A cup dropper stands on a 4 mm stainless angle bracket, whose shelf is 108 mm wide and whose other leg hangs 90 mm down an upright wall; the bracket needs stiffening at both sides of its bend. The cup tube's axis is 183 mm in front of the wall, the load there is about 30 N, and the tube rises nearly 1 m, through a fixed ring 907 mm above the shelf that leaves it 0.5 mm all round, so a small tilt of the shelf leans it on the ring. A motor hangs under the shelf within 16 mm of the middle, the dropper's housing spreads past the shelf's sides further than 115 mm from the wall, the place is wiped down, and 400 stiffeners are needed a year.

Tilt matters here, not strength. A plain 4 mm shelf, 108 mm wide and 183 mm long, would slope by 30 × 183²/(2 × 193,000 × 576) = 0.0045 rad. At the top of a 1 m tube that is more than 4 mm, which the ring would have to hold back.

A flat web on each side of the bracket stops most of this. It runs 110 mm out from the wall, ending short of the housing, and reaches 50 mm down. At the wall two such webs, 2 mm thick, have 2 × 2 × 50³/12 = 41,700 mm⁴, about seventy times the shelf's own stiffness. On the outer edges they leave the motor's space free. The last 73 mm of shelf, beyond the webs, still slope by 30 × 73²/(2 × 193,000 × 576) = 0.0007 rad. That alone is 0.65 mm at the ring, more than its 0.5 mm of room, so the tube still touches it.

Both tips end 4 mm wide, as thick as the bracket, so that they lie flush with it and leave a full edge to weld. The web is stainless 304 like the bracket, and is simply laser-cut; it has no bends or holes.

The part in OpenSCAD (millimetres):

```openscad
// Dropper gusset. y = 0 is the cup tube's axis, with the wall at y = 183; z = 0 is the shelf's top, and x = 0 the middle of the sheet.

$fn = 96;

SHEET = 2;
BAY_Y = -100;  // the wall's back; this, WALL_Y and LANE_Y are measured from the machine's middle
WALL_Y = BAY_Y - SHEET;
LANE_Y = -285;
DROPPER_BRACKET_T = 4;
GUSSET = [110, 50];

wall = WALL_Y - LANE_Y;
length = GUSSET[0];
high = GUSSET[1];

module gusset() {
    rotate([90, 0, 90])
        linear_extrude(height = SHEET, center = true)
            polygon([
                [wall, 0],
                [wall - length, 0],
                [wall - length, -DROPPER_BRACKET_T],
                [wall - DROPPER_BRACKET_T, -high],
                [wall, -high]
            ]);
}

gusset();
```
